A robot may turn half a turn each way, and a swinging dog on its base then stops it. Datum: the dog's pivot, 420 mm from the robot's turning axis, on a flat pad.

- Pivot: 25 mm shoulder screw, with 41 mm between pad and screw head.
- A 50 mm pin travels round the turning axis on a 284 mm radius and pushes the dog from either side. It covers the first 46 mm above the pad; the turret passes above that.
- A buffer on each side meets the dog's flank 115 mm from the pivot, when it has swung 24°.
- In a crash the buffer, 10 mm thick, is first squeezed flat. The steel tube behind it then folds by 36 mm at about 170 kN. The pin presses with 160 kN as the tube begins to fold, and slides outward to 166 mm from the pivot.
- The base's neck, of 238 mm radius, must stay clear.
- 300 a year.

Pin and buffer both meet straight flanks, so a piece of bright flat bar will do: C45, 50 × 40 mm, sawn to 205 mm, with one reamed 25 mm hole. It works the same from both sides.

The 40 mm thickness leaves 1 mm of play under the screw head and 6 mm below the turret. From the pivot the nose reaches 175 mm. This keeps the pin on the flank at 166 mm and clears the neck by 5 mm as its corner swings past.

At first contact pin and buffer press almost opposite each other, so the bar is mainly squeezed. As the buffer and its tube yield, the pin's lever grows and its force falls to 170 kN × 115 / 166. Roughly 120 kN × 50 mm on a section modulus of 16,700 mm³ gives 360 MPa, close to yield. The dog should be checked for bending after a crash.

CAD program (FreeCAD, mm):

```python
"""Stop dog."""

import FreeCAD as App
import Part
from FreeCAD import Vector

DOG_NOSE = 175
DOG_TAIL = 30
DOG_W = 50
DOG_T = 40
DOG_SCREW = (25, 60, 20, 27)  # ISO 7379: shoulder and thread, each across and long

dog = Part.makeBox(DOG_NOSE + DOG_TAIL, DOG_W, DOG_T, Vector(-DOG_NOSE, -DOG_W / 2, 0))
pivot = Part.makeCylinder(DOG_SCREW[0] / 2, DOG_T + 2, Vector(0, 0, -1))

result = dog.cut(pivot)
Part.show(result)
```
